This upright stands at the front left corner of a dining-room cupboard. Measure from its outer corner at the foot.

- The case is 748 mm high. Its side runs straight back and its front wing leaves at 105 degrees to the side.
- An 18 mm side panel starts 44 mm back. The wing's 18 mm rails and door opening start 57.6 mm along. Both neighbours have 8 mm dowel holes, 9 mm behind their outer faces, at heights of 95, 120, 675 and 718 mm.
- A 2 kg door hangs here. Its hinge screws, 3 x 16, enter the opening's side 9 mm behind the face at 219, 285, 545 and 611 mm.
- A shelf's underside lies at 397 mm and needs support at this corner.
- Mouldings cover the outside below 122 mm and above 698 mm.
- It may carry 600 N from above. People brush past the corner, which is on show.
- 300 a year.

The post has to join two boards at 105 degrees, so I make it one five-sided oak section, planed and routed, with the grain upright. Its two 18 mm edges meet the boards squarely, and a flat inner face closes the angle. At about 2,000 mm² it sees only 0.3 N/mm² from the 600 N.

Each joint gets four 8 mm dowel holes, 17 mm deep. They stop 27 and 41 mm from the corner, so the two sets never meet. The hinge screws get 2.1 mm pilots, and one 5 mm hole in the inner face takes a pin just under the shelf.

A chamfer, 10 mm deep at the corner, takes off the sharp edge. It ends in shaped stops at about 145 and 665 mm up. That leaves full wood behind the mouldings and at the dowels. Stain and varnish finish it.

CAD program (CadQuery, mm):

```python
"""Buffet left corner post."""

import math
import cadquery as cq

HALF, FOOT, SILL, HEAD, TOP = 678, 5, 155, 665, 753
HINGES = (257, 583)
SHELF = 420
CANT, RIDGE = 15, 320
MITRE = 45 - CANT / 2
FACET_POST, CORNER_POST, SILL_RAIL = 23, 44, 70
BOARD = 18
LAMBS_TONGUE = [(-2, -6), (9, 28, 25), (0, 62, 18), (9, 80, 7), (0, 93, 5), (10, 110, 25)]
DOOR_W, OVERLAP = 300, 5
WING = DOOR_W - 2 * OVERLAP
DOWEL_D = 8
DOWEL_L = 32
DOWEL_LOW = 15
DOWEL_HIGH = 30
PIN_D = 5
PIN_DEEP = 11
SHORT = 16
PILOT = 2.1
JAMB_SCREWS = 33
JAMB_SCREW_IN = 9
DOWEL_HOLE = DOWEL_L / 2 + 1


def outline(points):
    """A face through (x, y) or (x, y, corner radius)."""
    corners = [p[:2] for p in points]
    sketch = cq.Sketch().polygon(corners + corners[:1])
    for x, y, *r in points:
        if r:
            corner = cq.selectors.NearestToPointSelector((x, y, 0))
            sketch = sketch.vertices(corner).fillet(r[0]).reset()
    return sketch


# the post's outer corner is the origin; the front runs off at the cant
cant = math.radians(CANT)
along = cq.Vector(math.cos(cant), -math.sin(cant), 0)
inward = cq.Vector(math.sin(cant), math.cos(cant), 0)
front_w = (HALF - RIDGE) / math.cos(cant) - FACET_POST - WING

front = along * front_w
b = front + inward * BOARD
a = cq.Vector(BOARD, CORNER_POST, 0)
plan = [(0, 0), (front.x, front.y), (b.x, b.y), (a.x, a.y), (0, CORNER_POST)]
post = cq.Workplane("XY").polyline(plan).close().extrude(TOP - FOOT)

# lamb's tongue stops on the outer corner
lower = [(d, SILL - OVERLAP + z - FOOT, *r) for d, z, *r in LAMBS_TONGUE]
upper = [(d, HEAD + OVERLAP - z - FOOT, *r) for d, z, *r in LAMBS_TONGUE]
mitre = math.radians(MITRE)
mitre_plane = cq.Plane(
    origin=(0, 0, 0),
    xDir=(math.cos(mitre), math.sin(mitre), 0),
    normal=(math.sin(mitre), -math.cos(mitre), 0),
)
tongue = (
    cq.Workplane(mitre_plane)
    .placeSketch(outline(lower + upper[::-1]))
    .extrude(CORNER_POST, both=True)
)
post = post.cut(tongue)

# rail dowels and hinge screws, in the two jambs
front_jamb = cq.Workplane(cq.Plane(origin=front, xDir=inward, normal=along))
side_jamb = cq.Workplane(cq.Plane(origin=(0, CORNER_POST, 0), xDir=(-1, 0, 0), normal=(0, 1, 0)))
heights = [
    z - FOOT
    for z in (SILL - SILL_RAIL + DOWEL_LOW, SILL - DOWEL_HIGH, HEAD + DOWEL_LOW, TOP - DOWEL_HIGH)
]
screws = [(JAMB_SCREW_IN, z + dz - FOOT) for z in HINGES for dz in (-JAMB_SCREWS, JAMB_SCREWS)]
post = (
    post.copyWorkplane(side_jamb)
    .pushPoints([(-BOARD / 2, z) for z in heights])
    .hole(DOWEL_D, DOWEL_HOLE)
    .copyWorkplane(front_jamb)
    .pushPoints([(BOARD / 2, z) for z in heights])
    .hole(DOWEL_D, DOWEL_HOLE)
    .copyWorkplane(front_jamb)
    .pushPoints(screws)
    .hole(PILOT, SHORT)
)

# shelf pin, in the middle of the inner face
under = BOARD + PIN_D / 2
up = cq.Vector(0, 0, 1)
inner_face = cq.Workplane(
    cq.Plane(
        origin=(a + b) * 0.5 + up * (SHELF - under - FOOT),
        xDir=up,
        normal=(a - b).cross(up),
    )
)
post = post.copyWorkplane(inner_face).pushPoints([(0, 0)]).hole(PIN_D, PIN_DEEP)

result = post
```
